- The sleeve in each joint of a track chain: a pin swings inside it, and the sprocket pushes on its outside.
- Datum: the chain's middle plane.
- Held at both ends in links with 35 mm bores, from 21 to 31 mm out. It must not turn or creep there.
- Pin: 22.09 mm, swinging about 31 degrees at each wheel, without grease.
- Conical seal washers sit between each end and a seat 34 mm out. They need 2.0 to 2.4 mm of room while the joint shifts 0.2 mm each way.
- Load: 21.7 kN from the drive, 33 kN when a stone jams the chain.
- Grit and water outside. Yearly need: 16,800.

Two surfaces wear, and the body between them takes shocks. Case-hardening steel 16MnCr5 suits that: carburised, it gets a hard skin over a tough core. The wall is 6.3 mm.

The washers set the length. At 63.6 mm each end stands 31.8 mm out, which leaves 2.2 mm in the middle of the joint's shift and keeps the washers squeezed at both limits.

Outside it is 35.09 mm, ground, for a press fit of 0.09 mm in the links. A 1 mm chamfer leads it in. The bore of 22.4 mm gives the dry pin 0.3 mm of play, so it can swing without binding. Under a jam, 33 kN on 22 x 63.6 mm is 24 MPa.

It is turned from tube, which saves drilling out the core of a long run of parts.

The part in build123d (millimetres):

```python
"""Chain bushing."""

import math
from build123d import *

LINK_IN, LINK_OUT, LINK_GAP = 21, 42, 1  # from the chain's middle plane to a link's two sides; gap between overlapping ends
LINK_SPLIT = (LINK_IN + LINK_OUT) / 2
BUSHING_D, BUSHING_BORE, BUSHING_PRESS, JOINT_PLAY = 35, 22.4, 0.09, 0.2  # a joint shifts by its play each way
BUSHING_L = 2 * (LINK_SPLIT + LINK_GAP / 2 - JOINT_PLAY)


def bevelled(corners):
    """Points of an outline whose corners are (x, y), or (x, y, chamfer)."""
    points = []
    for k, (x, y, *bevel) in enumerate(corners):
        if not bevel:
            points.append((x, y))
            continue
        for other in (corners[k - 1], corners[(k + 1) % len(corners)]):
            part = bevel[0] / math.dist((x, y), other[:2])
            points.append((x + (other[0] - x) * part, y + (other[1] - y) * part))
    return points


def outline(corners, plane=Plane.XY):
    """A sketch from corners (x, y), or (x, y, radius)."""
    with BuildSketch(plane) as sketch:
        with BuildLine():
            Polyline(*[c[:2] for c in corners], close=True)
        make_face()
        for x, y, *radius in corners:
            if radius:
                fillet(sketch.vertices().sort_by_distance((x, y, 0))[0], radius[0])
    return sketch.sketch


def half_section(corners):
    """The sketch of a round piece from corners (r, z), or (r, z, chamfer)."""
    return outline(bevelled(corners), Plane.XZ)


r, bore, half = (BUSHING_D + BUSHING_PRESS) / 2, BUSHING_BORE / 2, BUSHING_L / 2
with BuildPart() as bushing:
    revolve(half_section([(bore, -half, 0.5), (r, -half, 1), (r, half, 1), (bore, half, 0.5)]), Axis.Z)

result = bushing.part
```
